A blue light strip shows people which way our indoor pod faces. Your part covers its LED tape and should turn the row of dots into an even glow.

Datum: y back from the front shield's face, z from the floor. The shield is upright here. It is 664 mm wide at the face, with 45 mm corner radii, and its sides spread by 1.5 degrees toward the rear. The tape is 20 mm wide and stands 1.05 mm off the shield. It runs level across the face at z 361 to 381 and round both corners. On each side it then slopes down and back to a foot at z 295, between y 51 and 77.

Nothing loads it but cleaning and passing bags. It is bonded over the tape. 60 a year.

Opal acrylic scatters the light of the separate LEDs, and 2 mm of it still bends easily when warm. The shield is upright where the strip runs, so the lens curves in one direction only. It can be laser cut flat, legs and all, and then bent hot round the two corners. No mould is needed for 60 a year.

The lens is 24 mm wide, which covers the 20 mm tape by 2 mm at each edge. Its legs keep the same margin and end at z 293.

With a thin layer of glue, its back lies 1.1 mm off the shield, so the inner bend radius is 46.1 mm. Front and legs are one piece, so there is no joint at the corners to show as a dark line.

The lens lies right on the tape, so the light spreads through only about 2 mm of depth. At 60 LEDs a metre, as on ordinary tape, the dots are 17 mm apart and would still show. The tape's designer is therefore asked for at least 480 LEDs a metre, which puts them about 2 mm apart, on a tape that is still 20 mm wide and 1 mm thick. Their light then merges within the lens, and the row glows as one unbroken line.

The part in build123d (millimetres):

```python
"""Shield lens."""

import math
from build123d import *

LEFT = (1, 0, 0)
HALF = 335
NOSE_R = 45
DRAFT = 1.5
SHIELD_LOW = 245
SHIELD_UPRIGHT = 385
SILL = 662
SHIELD_EDGE = ((84, SHIELD_LOW), (84, 420), (118, 600), (118, SILL))
SHIELD_BACK = SHIELD_EDGE[0][0]
SILL_BACK = SHIELD_EDGE[-1][0]
LIGHT_W = 24
LENS_T = 2
LENS_GLUE = 0.05
TAPE_T = 1
SHIELD_LIGHT_Z = 371
LENS_LIFT = TAPE_T + 2 * LENS_GLUE  # the lens lies on the LED tape, and that on the shield, with glue under each
SHIELD_LIGHT_TAIL = ((54, SHIELD_LIGHT_Z + LIGHT_W / 2), (80, 293), (49, 293), (39, SHIELD_LIGHT_Z - LIGHT_W / 2))
KEEP = Mode.INTERSECT


def outline(points, radius=0):
    """A sketch through corners (u, v) or (u, v, radius)."""
    corners, spans = [Vector(p[0], p[1]) for p in points], []
    for k, (p, at) in enumerate(zip(points, corners)):
        r, back, on = p[2] if len(p) > 2 else radius, (corners[k - 1] - at).normalized(), (corners[(k + 1) % len(points)] - at).normalized()
        half = math.radians(back.get_angle(on)) / 2
        spans.append((at + back * (r / math.tan(half)), at + (back + on).normalized() * (r / math.sin(half) - r), at + on * (r / math.tan(half))) if r else (at,))
    edges = []
    for span, following in zip(spans, spans[1:] + spans[:1]):
        edges += [Edge.make_three_point_arc(*span)] if len(span) == 3 else []
        edges += [Edge.make_line(span[-1], following[0])] if (span[-1] - following[0]).length > 1e-5 else []
    return Face(Wire(edges))


def both_halves(points):
    """An outline from its half at +u, given from the bottom to the top."""
    return [*points, *((-p[0], *p[1:]) for p in points[::-1] if p[0])]


def beside(points, offset, closed=False):
    """The line that runs offset to the left of a line of corners."""
    corners = [Vector(p[0], p[1]) for p in points]
    normals = [Vector(a.Y - b.Y, b.X - a.X).normalized() for a, b in zip(corners, corners[1:] + corners[:closed])]
    pairs = zip(normals[-1:] + normals, normals) if closed else zip(normals[:1] + normals, normals + normals[-1:])
    return [(*tuple(at + (m + n) * (offset / (1 + m.dot(n))))[:2], *p[2:]) for p, at, (m, n) in zip(points, corners, pairs)]


def grown(points, by):
    """A closed outline, larger all round."""
    way = math.copysign(1, sum(a[0] * b[1] - b[0] * a[1] for a, b in zip(points, [*points[1:], points[0]])))
    return [(u, v, *(max(r + by, 0) for r in rest)) for u, v, *rest in beside(points, -way * by, closed=True)]


def folded(points, t, r):
    """The section of a sheet that lies to the left of a line of corners, bent with inner radius r."""
    turns = [0, *((b[0] - a[0]) * (c[1] - b[1]) - (b[1] - a[1]) * (c[0] - b[0]) for a, b, c in zip(points, points[1:], points[2:])), 0]
    near = [(*p, turn and r + t * (turn > 0)) for p, turn in zip(points, turns)]
    far = [(*p, turn and r + t * (turn < 0)) for p, turn in zip(beside(points, t), turns)]
    return outline(near + far[::-1])


def along_x(sketch, x0, x1, mode=Mode.ADD):
    """Extrudes a sketch in (y, z)."""
    extrude(Plane.YZ.offset(x0) * sketch, amount=x1 - x0, dir=LEFT, mode=mode)


def along_z(sketch, z0, z1, mode=Mode.ADD, at=Location()):
    """Extrudes a sketch in (x, y), or in the axes of the place at."""
    extrude(Plane(at).offset(z0) * sketch, amount=z1 - z0, dir=Plane(at).z_dir, mode=mode)


def degrees_tan(angle):
    return math.tan(math.radians(angle))


lift = LENS_LIFT
thickness = LENS_T
width = LIGHT_W

plan = both_halves([(HALF + (y - SILL_BACK) * degrees_tan(DRAFT), y) for y in (SHIELD_BACK, 0)])
side = [(-10, SHIELD_LIGHT_TAIL[0][1]), *(q + (r,) for q, r in zip(SHIELD_LIGHT_TAIL, (6, 3, 3, 0))), (-10, SHIELD_LIGHT_TAIL[-1][1])]
with BuildPart() as p:
    along_z(folded(beside(plan, lift), thickness, NOSE_R + lift), SHIELD_LOW, SHIELD_UPRIGHT)
    along_x(outline(grown(side, (width - LIGHT_W) / 2)), -HALF - 5, HALF + 5, KEEP)

result = p.part
```
